A machine's control desk hangs on an arm that swings about an upright axis. This part is the arm's pivot pin.

1. It turns in two flanged plastic bushes of 40 mm bore. Their outer faces are 74 mm apart; the upper one is the datum and carries the weight, 600 N with someone leaning on the desk.
2. The tilting moment is 250 N m.
3. A square steel tube, 70 mm outside with a 6 mm wall and corners of 8 mm radius, is joined to its top. The dowel is at the middle of one of its sides.
4. Three 6 mm cables run side by side down the axis, 20 mm wide in all.
5. A dowel 12 x 24, 36 mm from the axis, ends the swing in a groove of the housing. It must reach 10 mm below the datum and takes 4.8 kN sideways.
6. The arm must not lift out, but must come off for service.
7. 150 a year.

Everything but the dowel is round about one axis, so it is turned from S235 bar, which also welds well to the tube.

The shaft is 39.95 in diameter, for 0.05 of play in the bushes, with a 25 mm bore for the cables. The cables rub on the bore's ends as the arm swings, and sharp edges would cut into them, so both are rounded to a 2 mm radius. Its section modulus is 5300 mm3, so 250 N m gives 47 MPa.

On top is a flange 105 in diameter and 14 thick. It rests on the upper bush and carries the tube. The dowel's hole goes right through it: with 14 of its 24 mm in the flange, the dowel reaches 10 below. Under 4.8 kN the hole's wall bears 4800 / (12 x 14) = 29 MPa on average. With the force 6 mm below the flange, its lower edge bears about 29 x (1 + 6 x 13 / 14) = 191 MPa, still under the yield stress. The hole is reamed in a jig.

The tube sets the flange's diameter. The tube's corners reach 27 x 1.414 + 8 = 46.2 mm from the axis, so on a flange of 90 they would hang 1.2 over the rim and leave no ledge for the weld. At 105 the flange leaves 6.3 for a 5 mm weld.

The dowel's hole is also in the weld's way: it lies 30 to 42 from the axis, and the tube's wall 29 to 35. The weld stops 9 mm short of the hole on either side, and the dowel is pressed in from below afterwards. The two whole sides next to it would carry the 250 N m alone, at 250000 / (2 x 3.5 x 70 x 70 / 6) = 44 MPa.

Below the lower bush, 74.1 under the flange, a groove 37.5 in diameter and 1.85 wide takes a standard 40 mm circlip. It leaves 0.2 of end play and comes off with pliers. The shaft ends 8 mm below the bush with a 1 mm chamfer for assembly.

CAD program (OpenSCAD, mm):

```openscad
// Journal.

$fn = 180;

PIVOT_Z = [167, 237];
BUSH = [40, 44, 30];
BUSH_FLANGE = [52, 2];
JOURNAL_PLAY = 0.05;
JOURNAL_BORE = 25;
JOURNAL_FLANGE = [105, 14];
EDGE_R = 2;  // at the bore's ends, where the cables rub
CIRCLIP = [37.5, 1.75, 1.85];
PIN_D = 12;
PIN_R = 36;
eps = 0.01;

function span(pair) = abs(pair[1] - pair[0]);

// Points of a quarter circle about centre, counterclockwise from angle start.
function quarter(centre, radius, start, steps = 24) =
    [for (i = [0:steps]) let (a = start + 90 * i / steps) centre + radius * [cos(a), sin(a)]];

JOURNAL_GROOVE = -span(PIVOT_Z) - 2 * BUSH_FLANGE[1] - 0.1;
JOURNAL_END = -span(PIVOT_Z) - 2 * BUSH_FLANGE[1] - 8;

// Half section of (radius, z).
module section() {
    r = (BUSH[0] - JOURNAL_PLAY) / 2;
    flange = JOURNAL_FLANGE[0];
    thick = JOURNAL_FLANGE[1];
    inner = JOURNAL_BORE / 2;

    difference() {
        polygon(concat(
            quarter([inner + EDGE_R, JOURNAL_END + EDGE_R], EDGE_R, 180),
            [[r - 1, JOURNAL_END], [r, JOURNAL_END + 1], [r, 0], [flange / 2, 0], [flange / 2, thick]],
            quarter([inner + EDGE_R, thick - EDGE_R], EDGE_R, 90)
        ));
        translate([CIRCLIP[0] / 2, JOURNAL_GROOVE - CIRCLIP[2]])
            square([(flange - CIRCLIP[0]) / 2, CIRCLIP[2]]);  // DIN 471 40
    }
}

module journal() {
    difference() {
        rotate_extrude() section();
        translate([0, -PIN_R, -eps])
            cylinder(d = PIN_D, h = JOURNAL_FLANGE[1] + 2 * eps);  // the tube's weld stops 9 short of it, and the dowel goes in afterwards
    }
}

journal();
```
